We need the wheel that takes the load in the third stage of a small wheel-drive gearbox. Pupils will stall it often, and each time a hardened pinion pushes on its teeth with 37 N. Free speed is 162 rpm, in both directions.

The driving pinion has 12 teeth of module 0.3, 20°, shift +0.3, on centres of 9.3 mm; the ratio is 50:12. The centres come from moulded seats.

The wheel sits on a second pinion, against its shoulder. Measure from that shoulder: 12 hardened teeth turned to 6.03 mm run up to 2.4 mm, then a lead-in to 2.7 mm. This joint passes on 0.25 N m. The cover's face is at 2.95 mm, and another wheel turns 0.7 mm below the shoulder. On the far side a 6.6 mm hub turns 11.25 mm from this wheel's axis.

Required: 20,000 a year.

Repeated stalls decide the material. With 37 N on fine teeth the flank pressure comes to an estimated 1,000 MPa on steel and 820 MPa on brass, too much for brass that should keep its shape. I use 42CrMo4 bar, bought at 30 HRC: still soft enough to turn, ream and hob, and no heat treatment follows to distort the teeth.

The wheel is a flat disc, 2.4 mm thick, the full length of the pinion's seat. Fifty teeth with a shift of -0.3 suit the driver and the centres. They reach 15.42 mm over the tips, which leaves 11.25 - 7.71 - 3.3 = 0.24 mm to the neighbouring hub.

The bore is a plain reamed 6 mm with a 0.15 mm lead-in. The pinion's twelve hard teeth are 0.03 mm tight in it. At stall they share 0.25 N m / 3 mm = 83 N, about 7 N each. The wheel's teeth are thinned by 0.07 mm to give backlash for the moulded centres.

CAD program (CadQuery, mm):

```python
"""Third wheel, drawn upside down: the face toward the cover lies on z = 0, and the pinion's shoulder bears on the top face, at z = 2.4."""

from math import acos, cos, pi, radians, sin, tan
import cadquery as cq


class Teeth:
    """Involute spur teeth; backlash is what the tooth is thinned by on its pitch circle."""

    def __init__(self, module, count, shift, backlash, pressure_angle=20):
        self.module = module
        self.count = count
        self.shift = shift
        self.backlash = backlash
        self.pressure_angle = pressure_angle

    @property
    def pitch_d(self):
        return self.module * self.count

    @property
    def tip_d(self):
        return self.module * (self.count + 2 + 2 * self.shift)

    @property
    def root_d(self):
        return self.module * (self.count - 2.5 + 2 * self.shift)


third_wheel = Teeth(0.3, 50, -0.3, 0.07)
third_wheel_w = 2.4
large_seat_d = 6
stub_mouth = 0.15


def tooth_gaps(teeth, width):
    """All gaps between the teeth, width high from z = 0; a tooth is centred on +x."""
    angle = radians(teeth.pressure_angle)
    base_r, root_r, tip_r = teeth.pitch_d / 2 * cos(angle), teeth.root_d / 2, teeth.tip_d / 2 + 0.01
    thickness = teeth.module * (pi / 2 + 2 * teeth.shift * tan(angle)) - teeth.backlash

    def flank(r, side):
        roll = acos(min(base_r / r, 1))
        half_gap = pi / teeth.count - thickness / teeth.pitch_d - (tan(angle) - angle) + (tan(roll) - roll)
        return r * cos(half_gap), side * r * sin(half_gap)

    # the root circle lies inside the base circle, so a straight line joins each flank to the root
    middle_r = (base_r + tip_r) / 2
    gap = (
        cq.Workplane("XY")
        .moveTo(*flank(root_r, -1))
        .threePointArc((root_r, 0), flank(root_r, 1))
        .lineTo(*flank(base_r, 1))
        .threePointArc(flank(middle_r, 1), flank(tip_r, 1))
        .lineTo(tip_r + teeth.module, 0)
        .lineTo(*flank(tip_r, -1))
        .threePointArc(flank(middle_r, -1), flank(base_r, -1))
        .close()
        .extrude(width)
        .val()
    )
    return (
        cq.Workplane("XY")
        .polarArray(0, 180 / teeth.count, 360, teeth.count)
        .eachpoint(lambda loc: gap.moved(loc))
    )


wheel = (
    cq.Workplane("XY")
    .circle(third_wheel.tip_d / 2)
    .extrude(third_wheel_w)
    .cut(tooth_gaps(third_wheel, third_wheel_w))
    .faces(">Z")
    .workplane(origin=(0, 0, third_wheel_w))
    .cskHole(large_seat_d, large_seat_d + 2 * stub_mouth, 90)
)

result = wheel
```
